- Rear support of a small nativity stable's roof; it also holds the lamp.
- Datum: x = 0 at mid-width, heights from the floor, depths back from the wall's front face.
- Roof planks rest on its top edge: ridge at x −36, height 300, falling 22° left and 14.5° right. They reach from x −237 to 239.
- Floor: mortises 40.2 x 9.2, 10.5 deep, centred at x ±171, depth 4.5. Screws of 3 mm rise at x ±160 and ±182, depth 4.5, to 16 mm above the tenon ends.
- Lamp at x 0, height 229: 22 mm spigot from the front, with a rib 4 wide above it reaching 14 from the axis. A hexagon flange, 30 across flats, clamps from behind. Panel 10 thick at most; cap 60 across; 1.1 Nm when unscrewed.
- Worst foot moment 6.1 Nm, front to back.
- Mass at most 0.55 kg. Smallest cutter 3 mm.
- Indoors; 300 a year.

A full gable in 12 mm plywood would weigh about 0.86 kg. An opening 294 x 165 mm brings it to about 0.46 kg and leaves two 48 mm legs, with 34 mm of wood between the lamp cap and the opening.

The lamp accepts only 10 mm, so I counterbore the rear 3 mm deep and 36 mm across. That leaves 9 mm and clears the flange's 34.6 mm corners. The hole is 22.5 mm, and a 4.2 mm keyway takes the unscrewing torque.

The tenons are 40 x 9 x 10 mm, rebated from the rear. With the cutter's radius let into their flanks, the shoulders can close; the root is then 36.8 mm wide and sees 6,100 / 497 = 12 MPa. Rebates and counterbore share the rear face, so the router cuts them in one set-up. The pilot holes, 2.1 mm and 16.5 deep, enter from the tenon ends and are drilled in a jig.

CAD program (OpenSCAD, mm):

```openscad
/* Back wall, lying on its rear face: y is the height from the floor, and z runs forward from the rear face. */

$fn = 96;

LEFT = -1;
RIGHT = 1;
FRAME_T = 12;  // set to the measured sheet for each batch; the rebates and the counterbore follow it
RIDGE_X = -36;
RIDGE_H = 300;
SLOPE = [22, 14.5];  // left and right of the ridge
WALL_HALF = 195;
OPENING_HALF = 147;
OPENING_H = 165;
LEG_X = (WALL_HALF + OPENING_HALF) / 2;
LEG_W = WALL_HALF - OPENING_HALF;
CORNER_R = 1.6;  // the opening and the tenons' flanks keep the radius of a 3 mm cutter
TENON_L = 10;
TENON_SHOULDER = 4;
LEG_TENON_T = 9;  // the wall's tenons are rebated from the rear
PILOT_D = 2.1;
LEG_SCREW_PITCH = 22;
FOOT_PILOT_DEPTH = 16.5;
LAMP_H = 229;
SPIGOT_D = 22;
LAMP_HOLE_D = 22.5;  // takes the fitting's 22 mm spigot and panel of 10 mm at most
SEAT_D = 36;
SEAT_T = 9;
KEY_TO = 14;
KEYWAY_W = 4.2;
LEG_TENON_W = LEG_W - 2 * TENON_SHOULDER;
LEG_SCREW_AT = [
    for (side = [LEFT, RIGHT], way = [LEFT, RIGHT])
        [side * LEG_X + way * LEG_SCREW_PITCH / 2, LEG_TENON_T / 2]
];
eps = 0.01;

// Height of the gable's top edge.
function roof_h(x) = RIDGE_H - abs(x - RIDGE_X) * tan(x < RIDGE_X ? SLOPE[0] : SLOPE[1]);

function roof_line(half) = [for (x = [half, RIDGE_X, -half]) [x, roof_h(x)]];

// Hangs below the shoulders; the cutter's radius is let into its flanks, so that the shoulders close.
module tenon(width) {
    half = width / 2;
    translate([0, 0, FRAME_T - LEG_TENON_T])
        linear_extrude(LEG_TENON_T)
            difference() {
                translate([-half, -TENON_L])
                    square([width, TENON_L + eps]);
                for (side = [LEFT, RIGHT])
                    translate([side * half, -CORNER_R])
                        circle(r = CORNER_R);
            }
}

module keyway() {
    translate([0, 0, -eps])
        linear_extrude(FRAME_T + 2 * eps)
            hull()
                for (y = [SPIGOT_D - KEY_TO, KEY_TO])
                    translate([0, LAMP_H + y])
                        circle(d = KEYWAY_W);
}

// Runs out below the floor, so that only its top corners are rounded.
module opening() {
    offset(r = CORNER_R)
        offset(delta = -CORNER_R)
            translate([-OPENING_HALF, -2 * CORNER_R])
                square([2 * OPENING_HALF, OPENING_H + 2 * CORNER_R]);
}

module wall() {
    linear_extrude(FRAME_T)
        difference() {
            polygon(concat([[-WALL_HALF, 0], [WALL_HALF, 0]], roof_line(WALL_HALF)));
            opening();
        }
    for (side = [LEFT, RIGHT])
        translate([side * LEG_X, 0, 0])
            tenon(LEG_TENON_W);
}

difference() {
    wall();

    translate([0, LAMP_H, -eps]) {
        cylinder(d = LAMP_HOLE_D, h = FRAME_T + 2 * eps);
        cylinder(d = SEAT_D, h = FRAME_T - SEAT_T + eps);
    }
    keyway();

    for (at = LEG_SCREW_AT)
        translate([at[0], -TENON_L - eps, FRAME_T - at[1]])
            rotate([-90, 0, 0])
                cylinder(d = PILOT_D, h = FOOT_PILOT_DEPTH + eps);
}
```
